This upright plate is the backbone of a tape laying head on a robot. Datum: the robot's flange, x forward, y up, in mm.
- Back plate, edge on, x 60 to 80: M8 at x 70, y -60/50/170/290; 6 mm dowels at y -40/250.
- Deck, edge on: M6 at y -42.5, x 175/300/410.
- Press cylinder: M8 at x 455/505, y 20/50. It pushes back with 960 N, 50 off the plate's face.
- Feed unit: M8 at 345,135; 390,255; 470,140.
- Idler: M8 at 115,150.
- Reel beam: M8 at x 213/263, y ±20.
- Roller arms: M8 at 165,425; 120,425; 85,350; 85,395.
- Optic arm: 8 mm dowel at 250,418; M8 at 281,413; 258,438; 220,428.
- Aiming block: M5 at 269,390; 229,392.
- Sensor: M5 at 268,285; 268,325.
- Beam, arms, block and sensor bring screws from their own side. The beam and the roller arm at x 85 lie on the face away from the press cylinder, all else on the cylinder's face.
- 30 a year.

Everything bolts to one face or the other of a single flat plate, which keeps the parts in line with each other. It is laser-cut from 12 mm 6061-T6 and painted.

Beam and arms are screwed from their own side, so the plate itself must hold M8 threads. At 12 mm they are one and a half diameters long. Holes narrower than the plate's thickness are drilled after cutting, and the back plate's dowel holes are reamed with both plates screwed together.

The press cylinder's force acts 56 mm from the plate's middle and bends it with 960 × 0.056 = 54 N m. At the cylinder's rear screws about 225 mm of height remains between the holes: 54,000 / (225 × 12² / 6) = 10 MPa.

The outline joins the outermost holes with straight edges and 8 mm corners, about 460 × 543 mm. It tapers toward the front, where only the cylinder, the feed unit and the deck's end need support. One three-sided window is cut near the top.

The part in CadQuery (millimetres):

```python
"""Spine plate. x runs to the rear from the robot's flange, so the brief's x are negative here; y is the brief's. z = 0 is the face away from the press cylinder."""

import cadquery as cq

PLAY = 0.04
EDGE_BREAK = 0.5  # round the outline and the window, as the plate is too long for the tumbler
CLEARANCE = {3: 3.4, 4: 4.5, 5: 5.5, 6: 6.6, 8: 9, 10: 11, 12: 13.5, 16: 17.5, 24: 26}


def grid(xs, ys):
    return [(x, y) for x in xs for y in ys]


CHANGER_THICK = 60
BACK_THICK = 20
SPINE_THICK = 12
DECK_Y = -50
DECK_THICK = 15
IDLER_AT = (-115, 150)  # leads the tape past the tool changer
BEAM_X = -238
BACK_SCREWS = grid((-CHANGER_THICK - BACK_THICK / 2,), (-60, 50, 170, 290))
SPINE_DOWELS = grid((-CHANGER_THICK - BACK_THICK / 2,), (-40, 250))
DECK_SCREWS = grid((-175, -300, -410), (DECK_Y + DECK_THICK / 2,))
FEED_POSTS = [(-345, 135), (-390, 255), (-470, 140)]
SLIDE_SCREWS = grid((-505, -455), (20, 50))
BEAM_TOP_SCREWS = grid((BEAM_X - 25, BEAM_X + 25), (-20, 20))
FRONT_ARM_SCREWS, REAR_ARM_SCREWS = [(-165, 425), (-120, 425)], [(-85, 350), (-85, 395)]
OPTIC_ARM_SCREWS = [(-281, 413), (-258, 438), (-220, 428)]
ARM_EDGE = ((-470, 392), (-205, 405))
AIM_PIVOT = (-250, 418)
AIM_BLOCK = cq.Workplane(
    cq.Plane(
        origin=(*ARM_EDGE[1], 0),
        xDir=cq.Vector(*ARM_EDGE[1]) - cq.Vector(*ARM_EDGE[0]),
        normal=(0, 0, 1),
    )
).center(-45, -12).plane
AIM_BLOCK_SCREWS = [AIM_BLOCK.toWorldCoords(p).toTuple()[:2] for p in grid((-20, 20), (0,))]
TAPE_SENSOR_AT = (-268, 305)  # watches for the tape's end above the upper chute
TAPE_SENSOR_LONG = 56
TAPE_SENSOR_SCREWS = [
    (TAPE_SENSOR_AT[0], TAPE_SENSOR_AT[1] + y)
    for y in (8 - TAPE_SENSOR_LONG / 2, TAPE_SENSOR_LONG / 2 - 8)
]

window = (
    cq.Workplane("XY")
    .polyline([(-195, 402), (-112, 402), (-112, 310)])
    .close()
    .extrude(SPINE_THICK)
    .edges("|Z")
    .fillet(10)
)

plate = (
    cq.Workplane("XY")
    .polyline([
        (-CHANGER_THICK, -85),
        (-CHANGER_THICK, 440),
        (-275, 458),
        (-310, 387),
        (-365, 310),
        (-520, 130),
        (-520, 0),
        (-435, DECK_Y),
        (-175, DECK_Y),
        (-130, -85),
    ])
    .close()
    .extrude(SPINE_THICK)
    .edges("|Z")
    .fillet(8)
    .cut(window)
    .faces("|Z")
    .edges()
    .chamfer(EDGE_BREAK)
)

result = (
    plate.faces(">Z")
    .workplane(origin=(0, 0, SPINE_THICK))
    .pushPoints([*BACK_SCREWS, *FEED_POSTS, *SLIDE_SCREWS, IDLER_AT])
    .hole(CLEARANCE[8])
    .pushPoints(DECK_SCREWS)
    .hole(CLEARANCE[6])
    .pushPoints(SPINE_DOWELS)
    .hole(6)
    .pushPoints([AIM_PIVOT])
    .hole(8 - PLAY / 2)
    .pushPoints([*AIM_BLOCK_SCREWS, *TAPE_SENSOR_SCREWS])
    .hole(5)
    .pushPoints([*BEAM_TOP_SCREWS, *FRONT_ARM_SCREWS, *REAR_ARM_SCREWS, *OPTIC_ARM_SCREWS])
    .hole(8)
)
```
